An upright plate with the truck's power electronics stands across the body between two steel walls. We need the piece that holds one edge of it to the wall. Take as datum the line where the wall's face meets the plate's rear face, at half the plate's height. The plate is 305 mm high. Its M5 screws enter from the front, 12 mm from the wall, at 130 mm above and below the datum, and stand 6 mm out behind the plate. Plate, gear and guard weigh about 6 kg, shared by both edges. The screws must be workable from the front alone, because nobody can reach behind. The left and right walls mirror each other. Make 400 a year.

Two flat faces at a right angle are all this job needs, and rolled angle has them already. I take 20 × 20 × 3 steel angle, saw it to the plate's 305 mm and drill two holes. No program or folding tool is needed.

One leg is welded to the wall. The other lies behind the plate and takes two self-clinching M5 nuts in 6.4 mm holes, so the screws go in from the front with no hand behind. The holes sit 12 mm from the wall, which leaves 8 mm to the free edge and keeps the nut's body clear of the other leg.

With the holes at equal distances from the middle, the piece can be turned end for end. One part therefore serves both walls. About 3 kg a side is little for this section.

The model, in FreeCAD:

```python
"""Plate rail."""

import FreeCAD as App
import Part
from FreeCAD import Vector

SHEET = 3
CLINCH = {4: (5.4, 7.9, 2), 5: (6.4, 8.7, 2), 6: (8.7, 11, 4)}  # self-clinching nuts: hole, body across, body high
SIDES = (1, -1)
WALL_X = 146
ANGLE = 20
PANEL_Z = (205, 510)
PANEL_SCREW = (134, 130)

ANGLE_SECTION = [(0, 0), (ANGLE, 0), (ANGLE, SHEET), (SHEET, SHEET), (SHEET, ANGLE), (0, ANGLE)]

length = PANEL_Z[1] - PANEL_Z[0]
corners = [Vector(x, y, -length / 2) for x, y in ANGLE_SECTION]
section = Part.Face(Part.makePolygon(corners + corners[:1]))
rail = section.extrude(Vector(0, 0, length))

clinch_holes = [
    Part.makeCylinder(CLINCH[5][0] / 2, SHEET, Vector(WALL_X - PANEL_SCREW[0], 0, s * PANEL_SCREW[1]), Vector(0, 1, 0))
    for s in SIDES
]
rail = rail.cut(clinch_holes)

result = rail
Part.show(result)
```
